An action camera, 42 mm high, 21 mm deep, rounded by 1.6 mm along its edges and 80 g with its aerial, has to be held against a flat cradle under a drone, and the owner should be able to take it out with a small screwdriver. Taking the cradle's face and the camera's mid-height as datum, the camera's front lies 23 mm ahead, with springy foam 3 mm thick behind the camera; M2 threads sit in the cradle 26.5 mm above and below, and the line through them passes 3.5 mm from the lens barrel and 8.6 mm from the microphone slots. The craft tilts it any way up and lands at up to 3 g, and 10,000 a year are needed.

At 3 g the camera pulls with only 2.4 N, so strength decides nothing; the strap has to keep its shape and stay out of the way. A strip of 1.2 mm aluminium, pierced, blanked and bent into a hat, does that for little money.

It is 6.4 mm wide, which leaves a gap of 0.3 mm to the lens barrel for tolerances. Half of 7 mm would just reach the barrel, and the strap could rub on it or push the camera aside. The microphone slots stay open.

Inside, the hat is 42.1 mm high for the 42 mm camera. Its crown holds the camera's front 23 mm from the cradle. That leaves 2 mm behind the camera, so the 3 mm foam is squeezed by a third and takes up tolerances without rattling.

Two rounded ears lie flat on the cradle, each with a 2.2 mm hole for an M2 screw. Both screws go in from the front, where a driver reaches them.

CAD program (build123d, mm):

```python
"""Camera strap. The origin is on the cradle's face, at the lower screw; x points up to the other screw, and z ahead.
CRADLE_BACK and CAMERA_Y count backward from the axis on which the camera tilts."""

import math
from build123d import *

CRADLE_BACK = 12
STRAP_SHEET = 1.2
STRAP_WIDTH = 6.4  # leaves 0.3 beside the lens barrel
STRAP_SCREW = 26.5
CAMERA_Y = (-11, 10)
CAMERA_HALF = 21
K_FACTOR = 0.38


def tan(degrees):
    return math.tan(math.radians(degrees))


def shifted(line, by, closed=True):
    """A polygon or polyline with each side moved to its right."""
    out, count = [], len(line)
    for k, point in enumerate(line):
        sides = [(line[j % count], line[(j + 1) % count]) for j in (k - 1, k) if closed or 0 <= j < count - 1]
        normals = [Vector(b[1] - a[1], a[0] - b[0]).normalized() for a, b in sides]
        moved = Vector(point) + (normals[0] + normals[-1]) * (by / (1 + normals[0].dot(normals[-1])))
        out.append((moved.X, moved.Y))
    return out


def grown(outline, by):
    area = sum(a[0] * b[1] - a[1] * b[0] for a, b in zip(outline, [*outline[1:], outline[0]]))
    return shifted(outline, by if area > 0 else -by)


def rectangle(x0, x1, y0, y1):
    return [(x0, y0), (x1, y0), (x1, y1), (x0, y1)]


def prism(outline, start, end, draft=0.0, plane=Plane.XY):
    """An outline at start that narrows by the draft on its way to end."""
    ends = ((outline, start), (grown(outline, -abs(end - start) * tan(draft)), end))
    wires = [Wire.make_polygon([plane.from_local_coords((u, v, w)) for u, v in points]) for points, w in ends]
    if not draft:
        return Solid.extrude(Face(wires[0]), plane.z_dir * (end - start))
    low, high = ([plane.from_local_coords((u, v, w)) for u, v in points] for points, w in ends)
    flanks = [Face(Wire.make_polygon([low[k - 1], low[k], high[k], high[k - 1]])) for k in range(len(low))]
    return Solid(Shell([*map(Face, wires), *flanks])).fix()


def blank(outline, holes):
    with BuildSketch() as flat:
        Polygon(*[corner[:2] for corner in outline], align=None)
        for x, y, radius in outline:
            fillet(flat.vertices().sort_by_distance((x, y, 0))[0], radius)
        for x, y, d in holes:
            with Locations((x, y)):
                Circle(d / 2, mode=Mode.SUBTRACT)
    return flat.sketch


def about_x(upper):
    return [*[(x, -y, r) for x, y, r in upper], *reversed(upper)]


def allowance(thickness, angle):
    return math.radians(abs(angle)) * thickness * (1 + K_FACTOR)


def bends_after(thickness, runs):
    """Where each bend starts in the flat, from the straight run before it and its angle; and where the last one ends."""
    u, bends = 0, []
    for run, angle in runs:
        bends.append((u + run, angle))
        u += run + allowance(thickness, angle)
    return bends, u


def fold_places(thickness, bends):
    """Where each straight run of the flat lies once it is folded. The inside radius is one thickness."""
    places = [Location()]
    for start, angle in bends:
        centre = Pos(start, 0, 2 * thickness if angle > 0 else -thickness)
        places.append(places[-1] * centre * Rot(0, -angle, 0) * centre.inverse() * Pos(-allowance(thickness, angle), 0, 0))
    return places


STRAP_HALF = CAMERA_HALF + 0.05
STRAP_EAR, STRAP_ARM = STRAP_SCREW - STRAP_HALF - 2 * STRAP_SHEET, CRADLE_BACK - CAMERA_Y[0] - 3 * STRAP_SHEET
STRAP_BENDS, STRAP_FOLDED = bends_after(STRAP_SHEET, [(STRAP_EAR, 90), (STRAP_ARM, -90), (2 * (STRAP_HALF - STRAP_SHEET), -90), (STRAP_ARM, 90)])
STRAP_OUTLINE = about_x([(-3.8, STRAP_WIDTH / 2, 3), (STRAP_FOLDED + STRAP_EAR + 3.8, STRAP_WIDTH / 2, 3)])
STRAP_HOLES = [(0, 0, 2.2), (STRAP_FOLDED + STRAP_EAR, 0, 2.2)]
flat = blank(STRAP_OUTLINE, STRAP_HOLES)
thickness = STRAP_SHEET
bends = STRAP_BENDS
width = STRAP_WIDTH

places = fold_places(thickness, bends)
starts, ends = [-200, *[u + allowance(thickness, angle) for u, angle in bends]], [*[u for u, angle in bends], 200]
sheet = Solid.extrude(flat.faces()[0], Vector(0, 0, thickness))
with BuildPart() as part:
    for place, start, end in zip(places, starts, ends):
        add(place * (sheet & prism(rectangle(start, end, -100, 100), -1, 10)).solids()[0])
    for place, (u, angle) in zip(places, bends):
        section = Face(Wire.make_polygon([(u, v, z) for v, z in rectangle(-width / 2, width / 2, 0, thickness)]))
        axis = Axis((u, 0, 2 * thickness if angle > 0 else -thickness), (0, -math.copysign(1, angle), 0))
        add(place * Solid.revolve(section, abs(angle), axis))

result = part.part
```
